This cover closes the top of a mobile robot's base, round the foot of its tower. The datum is the centre of the deck plate's top face.

- Deck plate: 518 x 538 mm, corner radius 94. The cover's edge should follow it.
- Equipment on the deck reaches 58 mm up, as far as 250 mm to front and rear.
- Four supports end 110 mm up at (±138, ±48), each with an M4 thread.
- A ring with a flat foot, 313 x 257 mm, stands on the cover round the tower. Inside it, an opening of at least 270 x 215 mm must pass frame and cables.
- A stop button sits at (220, 0): 22.3 mm hole, 29.5 mm collar, 50 mm of depth behind the panel. People hit it hard.

It is wiped with disinfectant daily, and spills must run away from the tower. 300 a year.

A shell 520 x 540 mm at 300 a year suits vacuum forming. ASA stands up to light and wiping, and is painted. The wall is 3 mm.

Forming asks for lean and soft edges: the sides lean 3 degrees and the shoulder has a 20 mm radius. The outer top lies 72 mm above the deck, clear of the equipment. From there a crown rises to a collar at 113 mm, so spills run outward. The collar's underside rests on the four supports at 110 mm, and its flat top takes the ring. The opening is 278 x 222 mm.

Between crown and shoulder a level band about 35 mm wide remains at each side. The button's 29.5 mm collar fits on it, with 69 mm of depth behind.

The rim is routed to stand 0.5 mm above the deck plate. When someone strikes the button, the rim settles on the plate, which then takes the blow.

The part in CadQuery (millimetres):

```python
"""Deck cover. Heights count from the ground: the centre of the deck plate's top face is at (0, 0, 233)."""

import math
import cadquery as cq

SIDES = (1, -1)
CLEAR = {3: 3.4, 4: 4.5, 5: 5.5, 6: 6.6, 8: 9}  # clearance holes by thread
PLATE_T = 5


def corners(x, y, about=(0, 0)):
    return [(about[0] + s * x, about[1] + t * y) for t in (-1, 1) for s in SIDES]


def tan(degrees):
    return math.tan(math.radians(degrees))


BASE_W, BASE_L, BASE_R = 520, 540, 95  # at the height of the deck plate's top
SEAM_Z = 228
JOINT_GAP = 0.5
TRIM = 12  # formed wall that runs on past a trimmed edge
DECK_Z = SEAM_Z + PLATE_T
COVER_TOP, COVER_WALL, COVER_DRAFT, SHOULDER_R = 305, 3, 3, 20
COLLAR_Z = 346
CROWN = [(404, 456, 130, COVER_TOP), (372, 376, 140, 314), (347, 314, 141, 329), (328, 274, 135, COLLAR_Z)]  # width, length, radius, z
STOP_AT = (220, 0)
STOP_HOLE = 22.3  # IEC 60947-5-1 panel cut-out
TOWER_W = 332
TOWER_D = 276
TOWER_R = 145
NECK_INSET = 27  # opening of the collar and the foot ring
COVER_PILLARS = corners(138, 48)


def half_oval(inset, z, height, side=1):
    """A slot set 7 mm toward +y. Its overlap with the same slot turned half round is the tower's outline."""
    return (
        cq.Workplane(origin=(0, 0, z))
        .center(0, side * (TOWER_R - TOWER_D / 2))
        .slot2D(TOWER_W - 2 * inset, 2 * (TOWER_R - inset))
        .extrude(height, both=True)
    )


def tower_plug(inset, z, height):
    """The tower's outline, run height both ways from z."""
    return half_oval(inset, z, height).intersect(half_oval(inset, z, height, side=-1))


def rounded_wire(w, l, r, z):
    """A rounded rectangle at height z, drawn from the start of its -y side."""
    return (
        cq.Workplane(origin=(0, 0, z))
        .moveTo(r - w / 2, -l / 2)
        .hLine(w - 2 * r)
        .tangentArcPoint((r, r))
        .vLine(l - 2 * r)
        .tangentArcPoint((-r, r))
        .hLine(2 * r - w)
        .tangentArcPoint((-r, -r))
        .vLine(2 * r - l)
        .tangentArcPoint((r, -r))
        .close()
        .val()
    )


def crown_section(k, inset):
    """Row k of the crown, moved inset square to its slope."""
    (w, l, r, z), low, high = CROWN[k], CROWN[max(k - 1, 0)], CROWN[min(k + 1, len(CROWN) - 1)]
    dx, dy = (inset * math.tan(math.atan2(high[3] - low[3], (low[i] - high[i]) / 2) / 2) for i in (0, 1))
    return rounded_wire(w - 2 * dx, l - 2 * dy, r - (dx + dy) / 2, z - inset)


def cover_body(inset):
    grow = TRIM * tan(COVER_DRAFT) - inset
    outline = cq.Sketch().rect(BASE_W + 2 * grow, BASE_L + 2 * grow).vertices().fillet(BASE_R + grow)
    base = (
        cq.Workplane(origin=(0, 0, DECK_Z - TRIM))
        .placeSketch(outline)
        .extrude(COVER_TOP - inset - DECK_Z + TRIM, taper=COVER_DRAFT)
        .faces(">Z")
        .edges()
        .fillet(SHOULDER_R - inset)
    )
    crown = cq.Solid.makeLoft([crown_section(k, inset) for k in range(len(CROWN))])
    return base.union(cq.Workplane(obj=crown)).faces(">Z").edges().fillet(6 - inset)


trimmed = (
    cq.Workplane(origin=(0, 0, DECK_Z + JOINT_GAP))
    .rect(2 * BASE_W, 2 * BASE_L)
    .extrude(-2 * TRIM)
)

cover = (
    cover_body(0)
    .cut(cover_body(COVER_WALL))
    .cut(trimmed)
    .cut(tower_plug(NECK_INSET, COLLAR_Z, 2 * COVER_WALL))
)
pillar_holes = (
    cq.Workplane(origin=(0, 0, COLLAR_Z))
    .pushPoints(COVER_PILLARS)
    .circle(CLEAR[4] / 2)
    .extrude(-2 * COVER_WALL)
)
stop_hole = (
    cq.Workplane(origin=(*STOP_AT, COVER_TOP))
    .circle(STOP_HOLE / 2)
    .extrude(-2 * COVER_WALL)
)
cover = cover.cut(pillar_holes).cut(stop_hole)

result = cover
```
